A robot hand has to go on and off its arm with its covers closed. Design the adapter that stays on the arm; we need 20 a year.

The arm's face follows ISO 9409-1-50-4-M6: 63 mm across, four M6 threads on a 50 mm circle, a 31.5 mm centring recess and a 6 mm pin on the same circle, midway between two threads. Cap screws with 10 mm heads go in first.

The hand then arrives with a spigot 25.98 mm in diameter and 10 mm long, behind a 40 mm shoulder. Round the spigot are four 90° cone seats, 4.7 mm from the shoulder. A 3 mm dowel stands 4 mm out of the shoulder, at 16 mm radius, midway between two of the seats.

The joint carries about 2.5 N m, must have no play, and is tightened from the side with a hand key.

One turned piece of 6061 can hold both fits on one axis: a 31.48 mm pilot, 4 mm long, for the arm, and a 26 mm bore for the spigot.

The flange is 63 mm across, like the arm's face, and 5 mm thick. The socket stands 10 mm above it and is 38 mm across. That is nearly the limit, since the M6 heads begin at 20 mm radius and leave 1 mm. Its wall is then 6 mm, enough for an M5 thread.

Four cone-point screws enter through this wall, midway between the bolts, where a key reaches them. They sit 5 mm from the end face. The seats lie 0.3 mm nearer the hand, so the cones pull the shoulder tight and take out the play.

The dowel's hole is 3.1 mm, because only the spigot should centre. Three 9 mm holes between the bolts save weight.

The model, in CadQuery:

```python
"""Arm flange. Tool side of ISO 9409-1-50-4-M6, with a socket for the hand's spigot.

z = 0 is the end face that meets the hand's shoulder; the arm's face is at z = -15.
"""

import cadquery as cq

M5, M6 = 5, 6
CLEAR = {M6: 6.6}
FLANGE_D, FLANGE_T, FLANGE_PCD, FLANGE_PILOT, PILOT_L, FLANGE_PIN = 63, 5, 50, 31.5, 4, 6  # ISO 9409-1-50-4-M6
FLANGE_HOLE = 9  # lightening holes between the bolts
SOCKET_D = 38
SOCKET_L = 10
SPIGOT_D = 26
BEVEL = 0.5
PILOT_PLAY = 0.02
HUB_DOWEL_L = 8
CLOCK_HOLE = 3.1  # the spigot alone centres the hand; its dowel only finds the angle for the cone screws

r, pilot, socket, bore, back = FLANGE_D / 2, (FLANGE_PILOT - PILOT_PLAY) / 2, SOCKET_D / 2, SPIGOT_D / 2, -SOCKET_L - FLANGE_T

flange = (
    cq.Workplane("XZ")
    .polyline([
        (bore, back - PILOT_L), (pilot - BEVEL, back - PILOT_L), (pilot, back - PILOT_L + BEVEL), (pilot, back), (r - BEVEL, back), (r, back + BEVEL),
        (r, -SOCKET_L - BEVEL), (r - BEVEL, -SOCKET_L), (socket, -SOCKET_L), (socket, -BEVEL), (socket - BEVEL, 0), (bore + BEVEL, 0), (bore, -BEVEL),
    ])
    .close()
    .revolve(360, (0, 0, 0), (0, 1, 0))
    .copyWorkplane(cq.Workplane("XY"))
    .polarArray(FLANGE_PCD / 2, 45, 360, 4).hole(CLEAR[M6])
    .pushPoints([(FLANGE_PCD / 2, 0)]).hole(FLANGE_PIN)
    .polarArray(FLANGE_PCD / 2, 90, 180, 3).hole(FLANGE_HOLE)
    .polarArray((SOCKET_D + SPIGOT_D) / 4, 45, 360, 1).hole(CLOCK_HOLE, HUB_DOWEL_L)
)

# cone screws, square to the coupling's axis
for plane in ("YZ", "XZ"):
    flange = flange.cut(
        cq.Workplane(plane, origin=(0, 0, -SOCKET_L / 2)).circle(M5 / 2).extrude(r, both=True)
    )

result = flange
```
